This is the lower joint of a grabber's thumb. Its pivot is zero; x points to the thumb's next joint, 37.5 mm away. At both places it turns on a 4 mm collar, with 4.3 mm between flange and head.

A 6 mm pin drives it through 53°. In the plate's own axes the pin's centre runs along a straight line through (-9.5, -8.5) and (-12.5, -15.5). Its distance from the pivot varies between 13.3 and 18.8 mm. It pushes with up to 160 N toward the plate's upper left.

Two screw heads of 5.6 mm diameter share its layer. One stays 10.1 mm from the pivot and appears to swing from 15° to 68°. The other circles the next joint at 10.8 mm, between -53° and -109°.

Indoor toy, 500 a year, no tooling; it should look wooden.

The driving pin changes its distance from the pivot by 5.5 mm, so it needs a slot. Mine is 6.3 mm wide for the 6 mm pin, and its centre line runs between the two given points. That is 0.6 mm longer than the pin's travel at the near end and about 1 mm at the far end.

I cut the plate by laser from 4 mm birch plywood. It fits the 4.3 mm between flange and head, needs no tool and looks right.

The pin pushes toward the upper left, so that edge runs straight, with no waist, and leaves at least 5.3 mm of wood beside the slot. Round the slot's end the wall is 4.8 mm.

The first screw head gets a curved slot, 6.5 mm wide, from 11° to 73° about the pivot. For the second, the gripping edge is hollow with a 65 mm radius, which clears the head by 1.4 mm and suits a round object. The running holes are 4.2 mm.

CAD program (CadQuery, mm):

```python
"""Thumb base."""

import math
import cadquery as cq

SHEET = 4  # birch plywood, picked at 3.8 to 4.1
SLEEVE_D = 6
EYE_D = SLEEVE_D + 0.3  # a plate runs on a round spacer
COLLAR_D = 4
RUN_D = COLLAR_D + 0.2  # a plate turns on a collar
ORIGIN = cq.Vector(0, 0)
THUMB_PIVOT = cq.Vector(-13, -6.5)
THUMB_LINK_PIVOT = cq.Vector(-14.5, -16.5)
THUMB_NOSE = cq.Vector(37.5, 0)
DRIVE_SLOT_FROM, DRIVE_SLOT_TO = cq.Vector(-9.5, -8.5), cq.Vector(-12.5, -15.5)
HEAD_SLOT_WIDTH, HEAD_SLOT_FROM, HEAD_SLOT_TO = 6.5, 11, 73
HEAD_SLOT_R = (THUMB_LINK_PIVOT - THUMB_PIVOT).Length
THUMB_BASE_RIM = [
    (THUMB_NOSE, 6, -120),  # nose, back
    ((1.5, 10.5), 6.5, 0),  # ball of the thumb; no waist follows, so the wall that the cross pin pulls on is over 5 wide
    ((-13.5, -15), 9, -65),  # round the drive slot, then the gripping edge
]


def polar(radius, angle):
    return cq.Vector(radius * math.cos(math.radians(angle)), radius * math.sin(math.radians(angle)))


def heading(vector):
    return math.degrees(math.atan2(vector.y, vector.x))


def meet(a, radius_a, b, radius_b, side):
    """Where two circles cross: left of the line from a to b (side 1), or right of it (-1)."""
    span = (b - a).Length
    angle = math.degrees(math.acos((radius_a**2 + span**2 - radius_b**2) / (2 * radius_a * span)))
    return a + polar(radius_a, heading(b - a) + side * angle)


def tangent_points(corner, following):
    """The two ends of the edge that leaves one round corner and runs into the next."""
    a, radius_a, sweep = cq.Vector(corner[0]), corner[1], corner[2]
    b, radius_b = cq.Vector(following[0]), following[1]
    if sweep:
        centre = meet(a, abs(sweep - radius_a), b, abs(sweep - radius_b), math.copysign(1, sweep))
        return (
            a + (a - centre) * (radius_a / (sweep - radius_a)),
            b + (b - centre) * (radius_b / (sweep - radius_b)),
        )
    outward = polar(1, heading(b - a) - math.degrees(math.acos((radius_a - radius_b) / (b - a).Length)))
    return a + outward * radius_a, b + outward * radius_b


def outline(rim):
    """A closed wire of tangent lines and arcs."""
    ends = [tangent_points(corner, following) for corner, following in zip(rim, rim[1:] + rim[:1])]
    sketch = cq.Workplane("XY").moveTo(ends[0][0].x, ends[0][0].y)
    for corner, (_, end), (corner_end, _) in zip(rim, ends, ends[1:] + ends[:1]):
        if corner[2]:
            sketch = sketch.radiusArc(end, -corner[2])
        else:
            sketch = sketch.lineTo(end.x, end.y)
        sketch = sketch.tangentArcPoint(corner_end, relative=False)
    return sketch.close()


drive = DRIVE_SLOT_TO - DRIVE_SLOT_FROM
drive_slot = (
    cq.Workplane("XY")
    .pushPoints([(DRIVE_SLOT_FROM + DRIVE_SLOT_TO) * 0.5])
    .slot2D(drive.Length + EYE_D, EYE_D, heading(drive))
    .extrude(SHEET)
)

inner, outer = HEAD_SLOT_R - HEAD_SLOT_WIDTH / 2, HEAD_SLOT_R + HEAD_SLOT_WIDTH / 2
head_middle = (HEAD_SLOT_FROM + HEAD_SLOT_TO) / 2
head_start = polar(outer, HEAD_SLOT_FROM)
head_slot = (
    cq.Workplane("XY")
    .moveTo(head_start.x, head_start.y)
    .threePointArc(polar(outer, head_middle), polar(outer, HEAD_SLOT_TO))
    .threePointArc(
        polar(HEAD_SLOT_R, HEAD_SLOT_TO) + polar(HEAD_SLOT_WIDTH / 2, HEAD_SLOT_TO + 90),
        polar(inner, HEAD_SLOT_TO),
    )
    .threePointArc(polar(inner, head_middle), polar(inner, HEAD_SLOT_FROM))
    .threePointArc(
        polar(HEAD_SLOT_R, HEAD_SLOT_FROM) + polar(HEAD_SLOT_WIDTH / 2, HEAD_SLOT_FROM - 90),
        head_start,
    )
    .close()
    .extrude(SHEET)
)

holes = cq.Workplane("XY").pushPoints([ORIGIN, THUMB_NOSE]).circle(RUN_D / 2).extrude(SHEET)

result = outline(THUMB_BASE_RIM).extrude(SHEET).cut(drive_slot).cut(head_slot).cut(holes)
```
